- First gear of a micro servo: passes the motor's torque to a large wheel, in both directions.
- Datum: deck surface round the motor shaft, z up.
- Motor shaft: 0.8 dia, end at z = 1.0, with eight knurl ridges 0.03 high from z = 0.1 to 0.7. The shaft can be backed while pressing.
- Driven wheel: 60 teeth, module 0.15, 20°, shift -0.67, tip 9.16, root 8.5; axis 5.25 away; z = 0.2 to 1.0, floating 0.05 down and 0.10 up. Ratio 6:1.
- The motor enters from below with the pinion fitted, through a 3.25 hole.
- Another wheel turns at z = 2.4; its edge comes within 0.65 of the shaft's axis.
- 0.70 mN·m at stall, 20,100 rpm; greased, quiet.
- 200,000 a year.

Six to one against 60 teeth means ten teeth at module 0.15. The tooth load is small, 0.70 / 0.75 = 0.9 N, so moulded acetal is enough and runs quietly at 20,100 rpm.

The hard part is the wall between bore and roots. An unshifted ten-tooth pinion has a root circle of 1.13 mm, which leaves 0.17 mm round the shaft. A profile shift of +0.33, with fully rounded roots, raises the root to 1.26 mm and the wall to 0.23 mm. The 1.92 mm tip still passes the deck hole easily.

The bore is 0.79 mm and presses over the knurl. It is blind and 1.0 mm deep, so the pinion stops on the shaft's end and its height needs no gauge.

The closed top makes the part 1.9 mm high, 0.5 mm under the next wheel. It also gives the mould a gate in the middle, clear of the teeth. The upper tooth ends are bevelled by 0.13 mm at the tips to lead the wheel into mesh.

CAD program (FreeCAD, mm):

```python
"""Motor pinion. Closed at the top, where it is gated; it passes through the deck on the motor's shaft."""

import math
import FreeCAD as App
import Part
from FreeCAD import Vector

EDGE_BREAK = 0.1
FIT = 0.05  # on the radius: the bevel's cut starts this far inside the roots and ends this far past the tips
PIN_PRESS = 0.01
PRESSURE_ANGLE = 20
MOTOR_PINION = (0.15, 10, 0.33, 1.92, 1.26)  # module, count, shift, tip_d, root_d
TOOTH_BEVEL = 0.15
MOTOR_PINION_BORE_H, MOTOR_PINION_CAP = 1.0, 0.9  # its blind bore stops on the end of the motor's shaft
MOTOR_SHAFT_D = 0.8
ORIGIN, AXIS_Z = Vector(0, 0, 0), Vector(0, 0, 1)


def polar(radius, angle):
    return Vector(radius * math.cos(angle), radius * math.sin(angle), 0)


def spline(points):
    curve = Part.BSplineCurve()
    curve.interpolate(points)
    return curve.toShape()


def gear_outline(teeth, tooth_at):
    """Involute teeth whose round roots run smoothly into both flanks, with the middle of a tooth at the given angle."""
    module, count, shift, tip_d, root_d = teeth
    alpha, half_pitch = math.radians(PRESSURE_ANGLE), math.pi / count
    base_r = module * count / 2 * math.cos(alpha)
    half_tooth = (math.pi / 2 + 2 * shift * math.tan(alpha)) / count + math.tan(alpha) - alpha  # on the base circle

    def flank(roll):
        return base_r * math.hypot(1, roll), half_tooth - roll + math.atan(roll)

    def root_r(roll):
        """How deep a round root lies that meets the flank at this angle of roll."""
        turn = half_pitch - half_tooth + roll
        return base_r * (1 / math.cos(turn) - math.tan(turn) + roll)

    start = next(k / 1000 for k in range(1000) if root_r(k / 1000) >= root_d / 2)
    end = math.sqrt((tip_d / 2 / base_r) ** 2 - 1)
    points = [flank(start + (end - start) * share) for share in (0, 0.3, 0.5, 0.7, 0.85, 1)]
    rising = [polar(r, -angle) for r, angle in points]
    falling = [polar(r, angle) for r, angle in reversed(points)]
    next_rising = polar(points[0][0], 2 * half_pitch - points[0][1])
    tooth = [
        spline(rising),
        Part.Arc(rising[-1], Vector(tip_d / 2, 0, 0), falling[0]).toShape(),
        spline(falling),
        Part.Arc(falling[-1], polar(root_d / 2, half_pitch), next_rising).toShape(),
    ]
    return Part.Face(Part.Wire([edge.rotated(ORIGIN, AXIS_Z, tooth_at + 360 * k / count) for k in range(count) for edge in tooth]))


def bevelled_pinion(teeth, tooth_at, height):
    """The bevel leads the wheel into mesh, and leaves the top flat inside the roots."""
    tip_d, root_d = teeth[3:]
    hub_r, tip_r = root_d / 2 - FIT, tip_d / 2 + FIT
    pinion = gear_outline(teeth, tooth_at).extrude(Vector(0, 0, height))
    profile = Part.makePolygon([
        Vector(hub_r, 0, height),
        Vector(tip_r, 0, height - TOOTH_BEVEL),
        Vector(tip_r, 0, height),
        Vector(hub_r, 0, height),
    ])
    return pinion.cut(Part.Face(profile).revolve(ORIGIN, AXIS_Z, 360))


def rims(part, z, diameter):
    """The round edges of one diameter at one height."""
    return [e for e in part.Edges if isinstance(e.Curve, Part.Circle)
            and abs(e.Curve.Center.z - z) < 1e-4 and abs(2 * e.Curve.Radius - diameter) < 1e-4]


pinion = bevelled_pinion(MOTOR_PINION, 0, MOTOR_PINION_BORE_H + MOTOR_PINION_CAP)
pinion = pinion.cut(Part.makeCylinder((MOTOR_SHAFT_D - PIN_PRESS) / 2, MOTOR_PINION_BORE_H))
pinion = pinion.makeChamfer(EDGE_BREAK, rims(pinion, 0, MOTOR_SHAFT_D - PIN_PRESS))

result = pinion
Part.show(result)
```
